Needed 600 times a year: the body of a 0.73 N m servo motor that drives a robot's elbow belt, holding stator, bearings and brake in line. From its front face backward it takes a pressed end shield 65.02 mm across and 6 long, a stator of 64.08 mm whose 18 mm stack starts at 11 and whose windings span 7 to 33, and a 6803 bearing (26 × 5) at 35 to 40, clamped by a 1 mm pilot on the brake, which has three M2.5 screws on a 42 mm circle; the stator's leads leave backward in a 4.8 × 11.8 mm sleeve centred 26.7 mm off the axis. The front face lies on a steel plate with four M3 threads, equally spaced on 74 mm, and the motor must shed its heat through the body.

Stator and rear bearing must share one axis, and heat must get out, so the housing is a cup turned from 6061 bar and anodised.

- The stator is shrunk in. Its 0.08 mm of interference strains the wall by 0.08/64, at most 88 MPa, which 6061-T6 bears. Warming the cup by 100 K opens it 0.15 mm for assembly.
- The wall round the stator is only 1.6 mm, which keeps the motor slim. A shoulder 29 mm deep sets the stack's place.
- The bearing goes in from behind against a 1 mm lip, with 0.01 mm of slip, since it is pressed on its shaft instead.
- The back is 7 mm thick, which gives the M2.5 screws ample thread. A slot lets the lead sleeve through and also keys the stator.
- The 4 mm flange is 80 mm across. It has twelve 3.4 mm holes, of which the plate's screws use every third.

The part in CadQuery (millimetres):

```python
"""Middle motor housing."""

import math
import cadquery as cq

SLIP = 0.04
RING_SLIP = 0.01
CASE_PILOT = 3
CASE_RELIEF = 0.8
BEARING_LIP = 1
BRAKE_PILOT = 1

# bearing 6803
bearing_outside = 26
bearing_width = 5

# gear
gear_outside = 80
ring_pcd = 74
bolt_clear = 3.4
bolts = 12

# motor
stator = 64
winding = 26
stack = 18
case = 68
flange = 4
brake = 48
screw = 2.5
screw_pcd = 42
post_thick, post_wide = 5, 12

shield_depth = bearing_width + 1
cup_depth = shield_depth + winding + 2
case_length = cup_depth + BEARING_LIP + bearing_width + BRAKE_PILOT
tail_depth = case_length - cup_depth

# From the flange to the shoulders on which stator and rotor sit.
stack_depth = shield_depth + 1 + (winding + stack) / 2

# Just outside the brake, but always within the stator's outline.
post_radius = min(brake + post_thick + 0.4, stator - 1.4 - post_thick) / 2


def stepped(start, steps, inside=False, lead=0.3):
    """The corners of steps (diameter, up to height), with a chamfer on every edge that stands out."""
    s, corners = -1 if inside else 1, []
    for k, (d, end) in enumerate(steps):
        r, low = d / 2, steps[k - 1][1] if k else start
        rises = [s * (d - steps[j][0]) / 2 if 0 <= j < len(steps) else math.inf for j in (k - 1, k + 1)]
        a, b = (min(lead, max(rise, 0) * 0.4, (end - low) / 3) for rise in rises)
        corners += [(r - s * a, low), (r, low + a)] if a else [(r, low)]
        corners += [(r, end - b), (r - s * b, end)] if b else [(r, end)]
    return corners


# The case is relieved where the shrunk-in stator swells it. The 3 mm step left behind the flange fits nothing on this motor.
outside = stepped(-case_length, [
    (case - CASE_RELIEF, -flange - CASE_PILOT),
    (case - SLIP, -flange),
    (gear_outside - SLIP, 0),
])
bore = stepped(-case_length, [
    (bearing_outside + RING_SLIP, -cup_depth - BEARING_LIP),
    (bearing_outside - 2, -cup_depth),
    (stator - 1, -stack_depth),
    (stator, -shield_depth),
    (stator + 1, 0),
], inside=True)

housing = (
    cq.Workplane("XZ")
    .polyline(outside + bore[::-1])
    .close()
    .revolve(360, (0, 0, 0), (0, 1, 0))
)

bolt_holes = (
    cq.Workplane("XY")
    .polarArray(ring_pcd / 2, 180 / bolts, 360, bolts)
    .circle(bolt_clear / 2)
    .extrude(-flange)
)
screw_holes = (
    cq.Workplane("XY", origin=(0, 0, -case_length))
    .polarArray(screw_pcd / 2, 90, 360, 3)
    .circle(screw / 2)
    .extrude(tail_depth)
)
post_slot = (
    cq.Workplane("XY", origin=(post_radius, 0, -cup_depth))
    .slot2D(post_wide, post_thick, 90)
    .extrude(-tail_depth)
)

result = housing.cut(bolt_holes).cut(screw_holes).cut(post_slot)
```
